Back wall of the housing round a cleanroom crane's hoist. It keeps dust in while an extractor draws air through the housing.

- Datum: centre of the wall.
- The stainless frame measures 860 × 300 mm outside, and the wall must cover it to its edges.
- M5 threads in the frame at x ±120 and ±360, on two lines at y ±140.
- Technicians look through it at the hoist and its slack chain from the floor.
- It comes off, and goes back, whenever the hoist's clutch is set. One person on a platform handles it.
- It may get 20 K warmer than on the day it was fitted, from motors inside.
- Wiped with alcohol; must not crack if knocked with a tool.
- Five a year.

It must be clear, light and hard to crack, which points to polycarbonate sheet; glass would be heavy and acrylic brittle round its screw holes. At 860 × 300 × 4 mm it weighs about 1.2 kg, easy for one person.

Heat decides the holes. Polycarbonate grows about 48 millionths per kelvin more than the stainless frame. Over the 360 mm from the centre to the last screw, 20 K makes that 0.35 mm. Holes of 6 mm leave an M5 screw 0.5 mm each way, so the pane can move without buckling or pulling at its screws.

All eight screws sit along the two long edges, 240 mm apart, and draw the pane against the frame. A router cuts the outline and holes from flat sheet in one clamping, and rounds the corners to 2 mm. Five a year would never repay a mould.

The part in CadQuery (millimetres):

```python
"""Rear pane."""

import cadquery as cq


def grid(xs, ys):
    return [(x, y) for x in xs for y in ys]


def both(size):
    return -size, size


TUBE = 20
PANE_T = 4
BAY_W = 430
BOX_H = 300
BACK_SCREWS = (*both(360), *both(120))
RAIL_LINES = both((BOX_H - TUBE) / 2)
REAR_HOLES = grid(BACK_SCREWS, RAIL_LINES)
PANE_HOLE = 6  # leaves the panes room to grow
corner = 2

result = (
    cq.Workplane("XY")
    .box(2 * BAY_W, BOX_H, PANE_T, centered=(True, True, False))
    .edges("|Z")
    .fillet(corner)
    .faces(">Z")
    .workplane(origin=(0, 0, PANE_T))
    .pushPoints(REAR_HOLES)
    .hole(PANE_HOLE)
)
```
